One gear, used three times in every floor robot: it ends the gear train of both drive wheels and of the side brush. That makes 300,000 a year.

Along its axis, measured from the gear case's outer face:
- a bush of 8 mm bore from −5.7 to 2.3
- a bush of 6 mm bore from 13 to 17
- between them a 12-tooth acetal pinion, module 0.8, shifted +0.3, from 2.2 to 8, at 24 mm centres; the ratio must be 4:1
- from 8 to 12, another gear overhead that comes within 9.2 mm of the axis

The wheel or brush goes on outside the case, from −7.3 to −14.3. Its socket is 7.7 round with two flats 6.1 apart, and one 2.9 thread-forming screw holds it on from the end. Peak torque is 0.5 N·m at 85 rpm. The wheel adds 11 N sideways at −10.3. The brush runs at 170 rpm with little load.

A 4:1 ratio on 12 teeth gives 48 teeth, shifted −0.3 to keep the 24 mm centres. Peak torque puts 0.5 / 0.0192 = 26 N on the teeth. They are 4.6 wide and stay inside the pinion's width. PA6 runs against the acetal pinion, since unlike plastics wear each other less.

Gear, shaft and coupling are one moulding, so no joint has to carry the torque. The larger journal, just under 8, sits beside the overhung wheel. The smaller one, just under 6, steadies the far end. Shoulders leave about 0.2 mm of end play at each bush. Above the teeth the shaft is about 8 across, well clear of the gear overhead.

The end has two flats 5.9 apart on a 7.5 round, a sliding fit in the socket. The screw only holds the wheel on and forms its own thread in a 2.3 bore. That bore meets a wider one from the other end, so the shaft is a tube without thick, sinking sections. A recess leaves a 2.2 web behind the teeth.

CAD program (build123d, mm):

```python
"""Output gear. The flats carry the torque; the screw in its end forms its own thread, whose grip locks it."""

import math
from build123d import *

DRAFT = 0.6
PILOT = 2.3
STAGES = ((0.5, 12, 42), (0.6, 13, 48), (0.8, 12, 48))
SHIFT, BACKLASH = 0.3, 0.2  # both in modules
KEY_FROM = -7.3
KEY_TO = -14.3
KEY_D = 7.6
FLATS = 6


def polar(radius, angle, about=(0, 0)):
    return about[0] + radius * math.cos(math.radians(angle)), about[1] + radius * math.sin(math.radians(angle))


def rect(x0, x1, y0, y1, r=0):
    with BuildSketch() as sketch:
        with Locations(((x0 + x1) / 2, (y0 + y1) / 2)):
            RectangleRounded(abs(x1 - x0), abs(y1 - y0), r) if r else Rectangle(abs(x1 - x0), abs(y1 - y0))
    return sketch.sketch


def disc(d, *centres):
    with BuildSketch() as sketch:
        with Locations(*(centres or [(0, 0)])):
            Circle(d / 2)
    return sketch.sketch


def polygon(*points, r=0):
    with BuildSketch() as sketch:
        with BuildLine():
            Polyline(*points, close=True)
        make_face()
        if r:
            fillet(sketch.vertices(), r)
    return sketch.sketch


def teeth(module, count, shift):
    """Involute teeth of 20 degrees, the first on +x."""
    pressure, involute = math.radians(20), lambda a: math.tan(a) - a
    base, root, tip = module * count / 2 * math.cos(pressure), module * (count / 2 - 1.25 + shift), module * (count / 2 + 1 + shift)
    half = lambda r: math.degrees((math.pi / 2 + 2 * shift * math.tan(pressure) - BACKLASH / 2) / count + involute(pressure) - involute(math.acos(min(base / r, 1))))
    foot, step, edges = max(base, root), 360 / count, []
    waist = (foot + tip) / 2
    for k in range(count):
        at = lambda r, side, k=k: polar(r, k * step + side * half(r))
        edges += [Edge.make_three_point_arc(at(foot, s), at(waist, s), at(tip, s)) for s in (-1, 1)]
        edges += [Edge.make_line(at(tip, -1), at(tip, 1)), Edge.make_line(at(root, 1), at(root, -1, (k + 1) % count))]
        edges += [Edge.make_line(at(root, s), at(foot, s)) for s in (-1, 1) if foot > root]
    face = Face(Wire(edges))
    return Sketch([face if face.normal_at().Z > 0 else -face])


def prism(sketch, z0, z1, draft=DRAFT, on=Plane.XY, r=0):
    """The sketch, extruded from z0 to z1 above a plane; its sides lean in by the draft on the way, and r rounds the edges at its end."""
    start, way, solids = on.offset(z0), on.z_dir * math.copysign(1, z1 - z0), []
    for face in sketch.faces():
        solid = Solid.extrude(start.location * face, way * abs(z1 - z0))
        sides = [f for f in solid.faces() if abs(f.normal_at().dot(way)) < 0.01]
        solid = solid.draft(sides, Plane(start.origin, z_dir=way), draft) if draft else solid
        solids.append(solid.fillet(r, solid.faces().sort_by(Axis(start.origin, way))[-1].edges()) if r else solid)
    return solids


def pull(sketch, z0, z1, draft=DRAFT, on=Plane.XY, mode=Mode.ADD, r=0):
    """Feature: a drafted extrusion."""
    add(prism(sketch, z0, z1, draft, on, r), mode=mode)


def cut(sketch, z0, z1, draft=DRAFT, on=Plane.XY, r=0):
    """Feature: a drafted pocket, widest at z0."""
    pull(sketch, z0, z1, draft, on, Mode.SUBTRACT, r)


def pilot(d, centres, mouth, end, on=Plane.XY):
    """Feature: cored holes for thread-forming screws, a little wider at the mouth."""
    cut(disc(d + 0.1, *centres), mouth, end, DRAFT, on)


def spin(profile, at=(0, 0), mode=Mode.ADD):
    """Feature: a profile in r and z, revolved about an upright axis."""
    revolve(Pos(*at) * Plane.XZ.location * profile, Axis((*at, 0), (0, 0, 1)), mode=mode)


def key_outline(more=0):
    """The two flats that turn a wheel or the side brush."""
    return disc(KEY_D + more) & rect(-9, 9, -(FLATS + more) / 2, (FLATS + more) / 2)


with BuildPart() as gear:
    pull(teeth(STAGES[2][0], STAGES[2][2], -SHIFT), 2.8, 7.4, 0)
    cut(disc(31), 7.4, 5, 0)
    spin(polygon((0, KEY_FROM), (3.82, KEY_FROM), (3.92, 2.5), (5, 2.5), (5, 5), (4, 6), (3.9, 12.8), (2.92, 12.8), (2.88, 16.4), (2.6, 16.8), (0, 16.8)))
    pull(key_outline(-0.1), KEY_FROM, KEY_TO)
    cut(disc(3.2), 16.8, -3)
    pilot(PILOT, [(0, 0)], KEY_TO, 0)

result = gear.part
```
